The HDPE spray tank of a drone is weighed by four load cells, and one of these feet passes its weight to each cell. Taking the centre of the cell's domed button (6 mm radius) as datum, the tank's underside is 8.5 mm above and slopes 1.2° lengthwise; the cell's body is 12.7 mm wide, starts 4 mm below and leans 13° with its beam, whose top lies 16 mm below the datum at the rear cells. To stop the tank lifting off, a 4 mm pin crosses 9.4 mm below the datum through a 6 mm hole in the cell, but must not touch the cell in normal use. The full tank and pumps weigh about 44 kg, centred a little forward of the cells' middle, and at twice gravity that is up to 250 N a foot; chemicals drip here, and 160,000 feet are needed each year.

The foot has to join an HDPE tank for good, so it is HDPE too and is hot-plate welded. Its 36 × 20 mm plate gives the weld its area.

A round socket of 6 mm radius sits over the button. It centres the tank and lets the cell lean under it, so the weight spreads over the dome but acts through its centre. The socket's wall reaches down to 2.5 mm above the datum, which keeps it clear of the cell's body.

Two cheeks, 2.8 mm thick at the plate and 2.3 mm at the toe, hang on either side of the cell with 0.9 to 1 mm of play each. Their rounded toes stay 1.1 mm clear of the beam. They carry the pin in 4.1 mm holes. The foot tilts 1.2° with the tank's underside, which puts the pin 0.2 mm off the middle of the cell's 6 mm hole. It still has 0.8 mm free at the tightest spot, so it takes no weight and doesn't falsify the reading. It acts only when the tank jumps.

The foot is injection moulded, and one side pin forms both cheek holes in line.

The part in build123d (millimetres):

```python
"""Tank foot. A socket under the tank's shoulder that sits over a load cell's button, with two cheeks for its pin; from the button's centre."""

import math
from build123d import *

def tan(angle):
    return math.tan(math.radians(angle))


def polar(r, angle):
    return r * math.cos(math.radians(angle)), r * math.sin(math.radians(angle))


def both(size):
    return -size, size


WALL = 2.5  # mouldings
Y = Vector(0, 1, 0)
CUT = Mode.SUBTRACT
CLIP = Mode.INTERSECT
SIDES = (-1, 1)
CELL_DOME = 6
FOOT_HALF = 10
FOOT_PIN_D = 4
FOOT_PIN_DROP = 9.4


def outline(*corners):
    """A flat face through corners (x, y) or (x, y, radius)."""
    spots, ends, edges = [Vector(c[0], c[1]) for c in corners], [], []
    for k, (corner, p) in enumerate(zip(corners, spots)):
        back, on = (spots[k - 1] - p).normalized(), (spots[(k + 1) % len(spots)] - p).normalized()
        radius, half = corner[2] if len(corner) > 2 else 0, math.radians(back.get_angle(on)) / 2
        ends.append((p + back * radius / math.tan(half), p + on * radius / math.tan(half)))
        if radius:
            edges.append(Edge.make_three_point_arc(ends[k][0], p + (back + on).normalized() * (radius / math.sin(half) - radius), ends[k][1]))
    edges += [Edge.make_line(ends[k - 1][1], a) for k, (a, _) in enumerate(ends) if (a - ends[k - 1][1]).length > 1e-5]
    face = Face(Wire(edges))
    return face if face.normal_at().Z > 0 else outline(*corners[::-1])


def oblong(x0, x1, y0, y1, radius=0):
    return outline((x0, y0, radius), (x1, y0, radius), (x1, y1, radius), (x0, y1, radius))


def prism(face, plane, height, draft=0):
    """The face stood on the plane; it narrows by draft on its way to height, which may be negative."""
    solid = Solid.extrude_taper(face, (0, 0, abs(height)), draft) if draft else Solid.extrude(face, (0, 0, abs(height)))
    return (solid if height > 0 else solid.mirror(Plane.XY)).moved(plane.location)


def slab(face, plane, half, draft=0):
    """A prism to both sides of its parting plane."""
    if not draft:
        return prism(face, plane.offset(-half), 2 * half)
    return prism(face, plane, half, draft).fuse(prism(face, plane, -half, draft))


def rod(at, way, d, length, draft=0):
    plane = Plane(Vector(at), z_dir=way)
    return Solid.make_cone(d / 2, d / 2 - length * tan(draft), length, plane) if draft else Solid.make_cylinder(d / 2, length, plane)


def turned(*corners):
    """The section (r, z) revolved about z."""
    return Solid.revolve(outline(*corners).moved(Plane.XZ.location), 360, Axis.Z)


def level(z):
    return Plane.XY.offset(z)


def foot_pin_hole():
    return rod((0, FOOT_HALF, -FOOT_PIN_DROP), -Y, FOOT_PIN_D + 0.1, 2 * FOOT_HALF)


top, mouth, toe = CELL_DOME + WALL, polar(CELL_DOME, 25)[1], -FOOT_PIN_DROP - 5.5
with BuildPart() as cheeks:
    add([prism(oblong(-9, 9, side * (FOOT_HALF - 2.9), side * (FOOT_HALF - 0.1)), level(top), toe - top, 0.6) for side in SIDES])
    add(slab(outline((-8, top), (-5.3, toe, 5), (5.3, toe, 5), (8, top)), Plane.XZ, 20), mode=CLIP)
with BuildPart() as foot:
    add(turned((0, mouth), (CELL_DOME + 2, mouth), (CELL_DOME + 2.2, top), (0, top)))
    add([prism(oblong(-18, 18, *both(FOOT_HALF), 6), level(top), -WALL, 2), cheeks.part])
    add([turned((0, 0), (CELL_DOME, 0), (CELL_DOME, CELL_DOME, CELL_DOME), (0, CELL_DOME)), foot_pin_hole()], mode=CUT)

result = foot.part
```
